Your flange carries the output of a robot joint from its gear to the next link. Datum z = 0 is the gear ring's face; distances run outward.

Gear side: a 66 mm pilot bore, 2 mm deep, and sixteen M3 screws, 20 long, on a 73 circle. An O-ring in the ring's face seals just outside the pilot. A rotor shaft, 26 mm across, ends 2.4 mm beyond the datum; its 26 × 34 × 4 lip seal sits in your part, with its floor at z = 3. A cable tube, 20.05 mm at its end and 17 mm in bore, is pressed in up to z = 11.

Link side: joint plane at z = 12.75, with 18 V hollows, 1.5 deep, flanks 30° to the plane, radius 37 to 45, one 4 mm wider. A clamp grips a 90 mm ridge, 2.5 wide as measured from the joint plane, with a 30° flank and an 84 mm neck.

Torque 190 Nm at most. 12,000 a year.

Everything here is round and concentric, so I turn it from both sides and mill the screw recess, holes and teeth. The metal between clamp neck and recess is only 2.5 mm thick, which is why I use 7075-T6 and not a softer grade.

The plate behind the screws is 6 mm thick. An M3 × 20 then passes it and a 10 mm gear ring and still reaches 4 mm into the bearing. At 190 Nm the sixteen screws hold 190 / 0.0365 = 5.2 kN by friction. With a coefficient of 0.15 each needs 2.2 kN of preload.

A recess out to 79 mm takes the heads. The teeth therefore run from 39.5 to 45 mm in radius, and 17 of them carry about 260 N each. The wider one only keys.

In the middle a 40 mm hub gives the cable tube a seat 8 mm long. Its mouth is chamfered, because wires twist there. A 1.5 mm spigot centres the flange in the gear.

The model, in FreeCAD:

```python
"""Large output flange. The gear ring's face, z = 0 in the brief, lies at z = -57 here, and outward is -z."""

import math
import FreeCAD as App
import Part
from FreeCAD import Vector


def sin(angle):
    return math.sin(math.radians(angle))


def cos(angle):
    return math.cos(math.radians(angle))


def tan(angle):
    return math.tan(math.radians(angle))


def polar(radius, angle):
    return radius * cos(angle), radius * sin(angle)


def spaced(radius, count, first=0):
    return [polar(radius, first + 360 * k / count) for k in range(count)]


LEAD_IN = 0.5  # chamfer on bores, spigots and shaft ends
PILOT_PLAY = 0.015
CLEARANCE = {2.5: 2.9, 3: 3.4, 4: 4.5, 5: 5.5}
WEAR_RING = 1
r, end = 57.5, -62  # housing
gear_floor, brim, race, spline, flex_r = -22, 3, 20, 10, 31.8  # gear
output_holes, flange_seat = spaced(36.5, 16), -63  # gear screws; the output circle is made to order
stub_seal_r, seal, tube_r, tube_wall, tube_seat = 17, 4, 10.5, 2, 8  # seals and cable tube
tube_journal_r = 10

band = end - WEAR_RING  # where the flat ring starts
race_top = gear_floor - brim
race_end = race_top - race
spline_top = race_end - 2
spline_end = spline_top - spline
pilot_r, pilot_top = flex_r + 1.2, spline_end + 1.5
seal_floor = pilot_top - 0.5 - seal
tube_end = seal_floor - tube_seat
WIDE_BAND = 13.5
FLANK, TEETH, HOLLOW, TOOTH, FACE_GAP = 30, 18, 1.5, 1.2, 0.2  # face teeth
KEY_TOOTH = 3
RIDGE_IN = 12.5
NECK_IN = 15.5
RIDGE = 2.5
PARTING = WIDE_BAND / 2
OUTPUT_RECESS_R, OUTPUT_HUB_R, OUTPUT_HUB = 39.5, 20, 7  # large output flange


def corners(points):
    """The (r, z) corners of a profile; a third number at a corner is its chamfer."""
    out = []
    for k, (r, z, *size) in enumerate(points):
        if not size:
            out.append((r, z))
            continue
        for other in (points[k - 1], points[(k + 1) % len(points)]):
            share = size[0] / math.dist((r, z), other[:2])
            out.append((r + (other[0] - r) * share, z + (other[1] - z) * share))
    return out


def turned(points):
    outline = [Vector(r, 0, z) for r, z in corners(points)]
    half = Part.Face(Part.makePolygon(outline + outline[:1]))
    return half.revolve(Vector(0, 0, 0), Vector(0, 0, 1), 360)


def ring(inner, outer, height, start=0):
    return turned([(inner, start), (outer, start), (outer, start + height), (inner, start + height)])


def ridge_outline(r, face):
    """Neck, flank and ridge of a clamp flange, from its shoulder at z = 0 up to its face."""
    foot = PARTING - RIDGE - (NECK_IN - RIDGE_IN) * tan(FLANK)
    return [(r - NECK_IN, 0), (r - NECK_IN, foot), (r - RIDGE_IN, PARTING - RIDGE), (r - RIDGE_IN, face)]


def face_teeth(r, inner):
    """The teeth on a clamp flange; the one on +x is wider and keys the connection."""
    teeth = []
    # the ring's seam lies between two teeth
    limit = ring(inner, r - RIDGE_IN, WIDE_BAND)
    limit.rotate(Vector(0, 0, 0), Vector(0, 0, 1), 180 / TEETH)
    for k in range(TEETH):
        root, tip = ((HOLLOW - z) / tan(FLANK) + KEY_TOOTH / 2 * (k == 0) for z in (-FACE_GAP, TOOTH))
        low, high = PARTING - FACE_GAP, PARTING + TOOTH
        outline = [Vector(inner - 1, y, z) for y, z in ((-root, low), (root, low), (tip, high), (-tip, high))]
        tooth = Part.Face(Part.makePolygon(outline + outline[:1])).extrude(Vector(r - inner, 0, 0))
        tooth.rotate(Vector(0, 0, 0), Vector(0, 0, 1), 360 * k / TEETH)
        teeth.append(tooth.common(limit))
    return Part.makeCompound(teeth)


LARGE_OUTPUT = App.Placement(Vector(0, 0, band), App.Rotation(Vector(1, 0, 0), 180))  # shoulder of the toothed flange


def flange_gear_side(mouth):
    """An output flange from its cable mouth, past tube seat and seal pocket, to the pilot in the rigid ring."""
    way = tube_r - tube_wall
    return [(way, mouth, 1.5), (way, tube_end), (tube_journal_r, tube_end), (tube_journal_r, seal_floor, 0.3), (stub_seal_r, seal_floor),
            (stub_seal_r, pilot_top, LEAD_IN), (pilot_r - PILOT_PLAY, pilot_top, 0.3), (pilot_r - PILOT_PLAY, spline_end)]


face = PARTING - FACE_GAP
ridge = [(x, band - z) for x, z in ridge_outline(r, face)[1:]]
flange = turned([*flange_gear_side(band - OUTPUT_HUB), (r - NECK_IN, spline_end), *ridge, (OUTPUT_RECESS_R, band - face),
                 (OUTPUT_RECESS_R, flange_seat), (OUTPUT_HUB_R, flange_seat), (OUTPUT_HUB_R, band - OUTPUT_HUB)])
teeth = face_teeth(r, OUTPUT_RECESS_R).transformed(LARGE_OUTPUT.toMatrix())
flange = flange.fuse(teeth.Solids)
holes = [Part.makeCylinder(CLEARANCE[3] / 2, spline_end - flange_seat + 2, Vector(x, y, flange_seat - 1)) for x, y in output_holes]
flange = flange.cut(holes)

result = flange
Part.show(result)
```
